End stop for the carriage of a ball screw actuator, one at each end of travel. All sizes are measured from the housing face it sits on, around the screw axis.

- The housing has an 11 mm bore, with a groove 12 mm across from 1.2 to 2.7 mm deep. In one housing a bearing begins 3 mm deep.
- An 8 mm screw turns through the middle at up to 5,900 rpm and must not be touched.
- The carriage arrives with a flat face. A grease nipple on it comes within 8.1 mm of the axis.
- The motor can push with 750 N, and neither side may be damaged.
- Every millimetre of length costs travel: at most 7 mm ahead of the face.
- It must stay in place without tools or glue.
- Indoor use with grease about; 10,000 a year.

Soft enough to absorb a knock, tough enough for 750 N and unharmed by grease: that points to a urethane. I injection mould it in TPU, with the parting line at the shoulder.

The stop is a ring 15 mm outside and 9 mm inside, 6 mm long. Its rounded nose bears on about 65 mm² at first, so full push gives roughly 11 MPa there. The bore clears the screw by 0.5 mm, and the outside stays 0.6 mm from the nipple.

Behind the shoulder a spigot 2.5 mm long enters the housing and stops 0.5 mm short of the bearing. A barb standing 0.4 mm proud snaps into the housing's groove. It is small enough for the soft material to be sprung out of the mould's cavity, so the tool needs no slides. Outside and bore have slight draft, and the nose edges are rounded by 0.5 mm.

The part in CadQuery (millimetres):

```python
"""Bumper."""

import math
import cadquery as cq

DRAFT = 1                                      # degrees, on the outside and in the bore
MOULDED_PLAY = 0.1
SUPPORT_D = 11
BUMPER_D, BUMPER_L, BUMPER_BORE = 15, 6, 9
SPIGOT_L, BARB_H, BARB_Y = 2.5, 0.4, 1.2                 # the barb snaps into a groove in either housing


def lean(height, angle=DRAFT):
    return height * math.tan(math.radians(angle))


bore, spigot, barb = BUMPER_BORE / 2, SUPPORT_D / 2, SUPPORT_D / 2 + BARB_H
bumper = (
    cq.Workplane("XZ")
    .polyline([
        (bore, -SPIGOT_L), (spigot - MOULDED_PLAY, -SPIGOT_L), (barb, -BARB_Y - BARB_H), (spigot, -BARB_Y), (spigot, 0),
        (BUMPER_D / 2, 0), (BUMPER_D / 2 - lean(BUMPER_L), BUMPER_L), (bore + lean(BUMPER_L + SPIGOT_L), BUMPER_L),
    ])
    .close()
    .revolve(360, (0, 0, 0), (0, 1, 0))
    .faces(">Z").edges().fillet(0.5)
)

result = bumper
```
